This pinion sits on the servo motor that turns a robot's base. The motor gives 30 N m, 85 at peak, and runs to 4,000 rpm.

All heights are from the motor's mounting face. The shaft is 35 in diameter from a shoulder at 8 to its end at 55. It has a 10 × 8 × 36 key, which stands out 3, and an M8 thread in its end. The mating wheel has 115 teeth of module 2.5, lies at 50 to 74, and its axis is 190 mm away. Other gears turn beneath, from 82 on, so nothing may reach them, screw head included.

Motor and pinion go in together through a round opening of 106. The drive is greased. We make 3,000 a year and have no means of grinding tooth flanks.

The wheel leaves 37 teeth for the pinion. Their tips measure 97.5, which passes the 106 opening with 4 all round.

The teeth run from 48 to 77, so they cover the wheel's width with 2 to 3 over, and end 5 before the gears beneath. The M8 screw has to hold the pinion on the shaft without sticking out. A 12 mm web closes the bore beyond the shaft's end, and the screw's head sinks into a recess 15 wide and 9 deep.

The hub is 56 in diameter, which leaves 7 of wall outside the keyway. The keyway's corners reach 42.6 across, so in a plain bore of 35 it would end against solid steel, where a slotting tool can't run out or shed its chip. The bore therefore has a groove 44 in diameter from 51 to 56, into which the keyway opens. The tool stops at 53, which leaves 3 before the floor for the chip. The key ends at 49.5, so it keeps its full length.

The pinion is hobbed from 16MnCr5 and case-hardened, with the bore ground. Its teeth are cut 0.1 thin, half of it for backlash and half for the quench.

The part in build123d (millimetres):

```python
"""J1 pinion."""

import math
from collections import namedtuple
from build123d import *

Belt = namedtuple("Belt", "circles")
LEAD = 0.5  # lead-in chamfers
TIGHT = 0.02  # on the diameter of pressed shafts
Motor = namedtuple("Motor", "square pilot bolt_r bolt flange shaft reach key stack brake cap_r cap")
MAIN_MOTOR = Motor(174, 114.3, 100, 12, 18, 35, 55, (10, 8, 36), 150, 55, 50, 42)
WRIST_MOTOR = Motor(130, 110, 72.5, 8, 12, 24, 32, (8, 7, 18), 115, 40, 36, 35)
SHAFT_SHOULDER = 8
SMALL_KEY, KEY = (5, 5, 14), (8, 7, 20)  # DIN 6885-1: width, height, length
TUBE_KEY, LARGE_KEY = (10, 6, 18), (10, 6, 28)  # the low form of DIN 6885-3, which leaves the tubes a wall
KEY_DEPTH = {5: 3, 6: 3.5, 7: 4, 8: 5}  # in the shaft, by height
BACKLASH, QUENCH_ALLOWANCE = 0.02, 0.001
RUN_OUT_D, RUN_OUT = 44, (51, 56)  # groove at the bore's floor, into which the keyway opens


def stepped(outside, inside=((0,),)):
    """A turned profile from steps (diameter, from, to) outside and inside."""
    start, end = outside[0][1], outside[-1][2]
    inside = [step if len(step) == 3 else (step[0], start, end) for step in inside]
    return [(d / 2, z) for d, *span in outside for z in span] + [(d / 2, z) for d, *span in inside for z in span][::-1]


def pinion_blank(motor, tip_d, band, hub_d, stem_d, sink=0):
    floor = motor.reach + 1
    hub_end = min(floor + 10, band[0])
    outside = [(hub_d, SHAFT_SHOULDER, hub_end), *([(stem_d, hub_end, band[0])] if hub_end < band[0] else []), (tip_d, *band)]
    hole = {35: 9, 24: 6.6}[motor.shaft]
    return stepped(outside, [(motor.shaft, SHAFT_SHOULDER, floor), (hole, floor, band[1] - sink), *([(15, band[1] - sink, band[1])] if sink else [])])


J4_BEARING_Z = (235, 253)
Gear = namedtuple("Gear", "module teeth band blank bore key")  # bore: diameter, from, to
MAIN_SEAT, WRIST_SEAT = [(m.shaft, SHAFT_SHOULDER, m.reach + 1) for m in (MAIN_MOTOR, WRIST_MOTOR)]
CENTRE_GEAR_SEATS = [(100 + TIGHT, 304, 317), (110 + TIGHT, 345, 376), (100 + TIGHT, 380, 393)]
GEARS = {
    "J1 pinion": Gear(2.5, 37, (48, 77), pinion_blank(MAIN_MOTOR, 97.5, (48, 77), 56, 56, 9), MAIN_SEAT, MAIN_MOTOR.key),
    "J1 wheel": Gear(2.5, 115, (351, 375), stepped([(126, 345, 351), (292.5, 351, 375)], [(110,)]), (110, 345, 375), LARGE_KEY),
    "Centre gear": Gear(2, 66, (321, 345), stepped(sorted(CENTRE_GEAR_SEATS + [(108, 317, 321), (136, 321, 345), (108, 376, 380)], key=lambda step: step[1]), [(88,)]), None, None),
    "Sun pinion": Gear(2, 17, (97, 121), pinion_blank(MAIN_MOTOR, 38, (97, 121), 54, 28), MAIN_SEAT, MAIN_MOTOR.key),
    "J4 pinion": Gear(2, 25, (68, 86), pinion_blank(WRIST_MOTOR, 54, (68, 86), 40, 30), WRIST_SEAT, WRIST_MOTOR.key),
    "J5 pinion": Gear(2, 25, (42, 60), pinion_blank(WRIST_MOTOR, 54, (42, 60), 40, 30), WRIST_SEAT, WRIST_MOTOR.key),
    "J6 pinion": Gear(2, 44, (26, 39), pinion_blank(WRIST_MOTOR, 92, (26, 39), 40, 30), WRIST_SEAT, WRIST_MOTOR.key),
    "J4 gear": Gear(2, 68, (199, 215), stepped([(140, 199, 215), (66, 215, J4_BEARING_Z[0])], [(55 - 2 * TIGHT,)]), (55 - 2 * TIGHT, 199, J4_BEARING_Z[0]), TUBE_KEY),
    "J5 gear": Gear(2, 68, (173, 189), stepped([(140, 173, 189), (48, 189, 193), (38.5, 193, 194)], [(35 - 2 * TIGHT,)]), (35 - 2 * TIGHT, 173, 194), TUBE_KEY),
    "J6 gear": Gear(2, 49, (156, 167), stepped([(19, 152, 156), (102, 156, 167)], [(15 - TIGHT,)]), (15 - TIGHT, 152, 167), SMALL_KEY),
    "Side gear": Gear(2, 24, (89, 103), stepped([(24, 84, 89), (52, 89, 103)], [(15 - TIGHT,)]), (15 - TIGHT, 84, 103), SMALL_KEY),
    "Idler gear": Gear(2, 24, (89, 107), stepped([(52, 89, 107)], [(32 - TIGHT, 89, 104.9), (28, 104.9, 107)]), (32 - TIGHT, 89, 104.9), None),
}
KEYWAYS = {  # key, shaft diameter, middle
    "Centre gear": [(LARGE_KEY, 110, 361)],
    "J4 shaft": [(TUBE_KEY, 55, 216), (LARGE_KEY, 55, 966)],
    "J5 shaft": [(TUBE_KEY, 35, 183)],
    "J6 shaft": [(SMALL_KEY, 15, 159.5)],
    "J5 bevel shaft": [(KEY, 30, -66)],
    "J6 bevel shaft": [(SMALL_KEY, 15, -23.7)],
    "Cross shaft": [(SMALL_KEY, 15, 23.7), (SMALL_KEY, 15, 92.5)],
    "J5 reducer input": [(KEY, 30, -66)],
    "J6 reducer input": [(SMALL_KEY, 15, 119.7)],
}
HUB_KEYWAYS = {"J4 reducer input": (LARGE_KEY, (55, 950, 986))}


def polar(r, angle):
    return r * math.cos(math.radians(angle)), r * math.sin(math.radians(angle))


def oblong(u0, u1, v0, v1, r=0):
    return [(u0, v0, r), (u1, v0, r), (u1, v1, r), (u0, v1, r)]


def spin(angle):
    return Rot(0, 0, angle)


CUT = Mode.SUBTRACT
VIEWS = {"xy": (0, 1, 2), "xz": (0, 2, 1), "yz": (2, 0, 1)}


def in_view(view, u, v, depth):
    return Vector([(u, v, depth)[i] for i in VIEWS[view]])


def rounded_corners(points):
    spots = [Vector(*p[:2]) for p in points]
    for k, (spot, p) in enumerate(zip(spots, points)):
        if len(p) < 3 or not p[2]:
            yield [spot]
            continue
        back, on = (spots[k - 1] - spot).normalized(), (spots[(k + 1) % len(spots)] - spot).normalized()
        half = math.radians(back.get_angle(on)) / 2
        leg = p[2] / math.tan(half)
        yield [spot + back * leg, spot + (back + on).normalized() * (p[2] / math.sin(half) - p[2]), spot + on * leg]


def belt_arcs(circles):
    def heading(a, b):
        return math.degrees(math.atan2(b[1] - a[1], b[0] - a[0]) - math.asin((b[2] - a[2]) / math.dist(a[:2], b[:2])))

    for k, (u, v, r) in enumerate(circles):
        first, last = heading(circles[k - 1], circles[k]), heading(circles[k], circles[(k + 1) % len(circles)])
        sweep = (last - first) % math.copysign(360, r)
        yield [Vector(u, v) + Vector(*polar(r, first - 90 + sweep * share)) for share in ((0, 0.5, 1) if r else (0,))]


def outline(points, view="xy", depth=0):
    """The face within a list of corners or a Belt."""
    runs = belt_arcs(points.circles) if isinstance(points, Belt) else rounded_corners(points)
    runs = [[in_view(view, p.X, p.Y, depth) for p in run] for run in runs]
    edges = []
    for run, following in zip(runs, runs[1:] + runs[:1]):
        if len(run) == 3:
            edges.append(Edge.make_three_point_arc(*run))
        if (run[-1] - following[0]).length > 1e-6:
            edges.append(Edge.make_line(run[-1], following[0]))
    return Face(Wire(edges))


def prism(points, view, start, end, edge=0):
    """An outline drawn from one depth to another, its two rims rounded by edge."""
    run = in_view(view, 0, 0, end - start)
    solid = Solid.extrude(outline(points, view, start), run)
    return solid.fillet(edge, [e for e in solid.edges() if abs((e @ 1 - e @ 0).dot(run)) < 1e-6]) if edge else solid


def lathed(profile, at=Location()):
    return Solid.revolve(outline(profile, "xz"), 360, Axis.Z).moved(at)


def feature(solid, mode=Mode.ADD, blend=0):
    """Adds a body to the part in hand or cuts it out, with a fillet where the two meet."""
    add(solid, mode=mode)
    if blend:
        fillet(edges(Select.NEW), blend)


def slab(points, view, start, end, edge=0, mode=Mode.ADD, at=Location(), blend=0):
    feature(prism(points, view, start, end, edge).moved(at), mode, blend)


def turned(profile, at=Location(), mode=Mode.ADD, blend=0):
    feature(lathed(profile, at), mode, blend)


def ring(inner, outer, start, end):
    return [(inner, start), (outer, start), (outer, end), (inner, end)]


def key_place(key, d, middle):
    return Pos(d / 2 - KEY_DEPTH[key[1]], 0, middle)


def chamfered(profile, skip=None):
    """A turned profile with a lead-in on each outside corner but those of a screw hole."""
    out = []
    for k, p in enumerate(profile):
        here = Vector(*p)
        back, on = Vector(*profile[k - 1]) - here, Vector(*profile[(k + 1) % len(profile)]) - here
        if p[0] and p[0] != skip and not (p[0] < 5 and p[0] == min(profile)[0]) and on.cross(back).Z > 0 and min(back.length, on.length) > 2 * LEAD:
            out += [tuple(here + side.normalized() * LEAD)[:2] for side in (back, on)]
        else:
            out.append(p)
    return out


def key_shape(key, extra=0):
    width, height, length = key
    return prism(Belt([(0, (length - width) / 2, width / 2), (0, (width - length) / 2, width / 2)]), "yz", 0, height + extra)


def keyway_top(key, d):
    return d / 2 + key[1] - KEY_DEPTH[key[1]] + 0.2


def hub_keyway(key, seat):
    slab(oblong(0, keyway_top(key, seat[0]), -key[0] / 2, key[0] / 2), "xy", *seat[1:], mode=CUT)


def keyways(name):
    for key, d, middle in KEYWAYS.get(name, ()):
        add(key_place(key, d, middle) * key_shape(key, 1), mode=CUT)
    if name in HUB_KEYWAYS:
        hub_keyway(*HUB_KEYWAYS[name])


def half_tooth(module, teeth, r, backlash=BACKLASH):
    """Half the angle that a 20 degree involute tooth spans at a radius."""
    pitch_r, pressure = module * teeth / 2, math.radians(20)
    roll = math.acos(min(pitch_r * math.cos(pressure) / r, 1))
    return math.degrees((math.pi / 2 - backlash) / teeth + math.tan(pressure) - pressure - math.tan(roll) + roll)


def toothed(module, teeth, start, end, backlash=BACKLASH):
    """A spur gear's body, with a tooth on +x."""
    root, tip = module * (teeth / 2 - 1.25), module * (teeth / 2 + 1)
    foot = max(root, module * teeth / 2 * math.cos(math.radians(20)))
    edges = []
    for k in range(teeth):
        def at(r, side, tooth=k):
            return Vector(*polar(r, 360 * tooth / teeth + side * half_tooth(module, teeth, r, backlash)), start)
        flank = (foot, 0.6 * foot + 0.4 * tip, tip)
        edges += [Edge.make_three_point_arc(*(at(r, side) for r in flank)) for side in (-1, 1)]
        edges += [Edge.make_line(at(tip, -1), at(tip, 1)), Edge.make_line(at(root, 1), at(root, -1, k + 1))]
        edges += [Edge.make_line(at(root, side), at(foot, side)) for side in (-1, 1) if foot > root]
    return Solid.extrude(Face(Wire(edges)), (0, 0, end - start))


def thinning(gear):
    """Of each tooth of a spur gear that is quenched, in modules."""
    return BACKLASH + QUENCH_ALLOWANCE * gear.teeth / 2


def gear_blank(name):
    gear = GEARS[name]
    return chamfered(gear.blank, gear.module * (gear.teeth / 2 + 1))


def keyed_bore(gear):
    """As much of the bore as the keyway runs in: in a blind one the tool stops in the groove, 3 short of the floor."""
    d, start, end = gear.bore
    return d, start, end - 3 * (gear.bore in (MAIN_SEAT, WRIST_SEAT))


name = "J1 pinion"

gear = GEARS[name]
core = gear.module * (gear.teeth / 2 - 1.3)
with BuildPart() as piece:
    turned([(min(r, core) if gear.band[0] <= z <= gear.band[1] else r, z) for r, z in gear_blank(name)], spin(90))
    add(toothed(gear.module, gear.teeth, *gear.band, thinning(gear)) - lathed(ring(0, core - 0.2, *gear.band)))
    if gear.key:
        hub_keyway(gear.key, keyed_bore(gear))
    turned(ring(0, RUN_OUT_D / 2, *RUN_OUT), spin(90), CUT)
    keyways(name)

result = piece.part
```
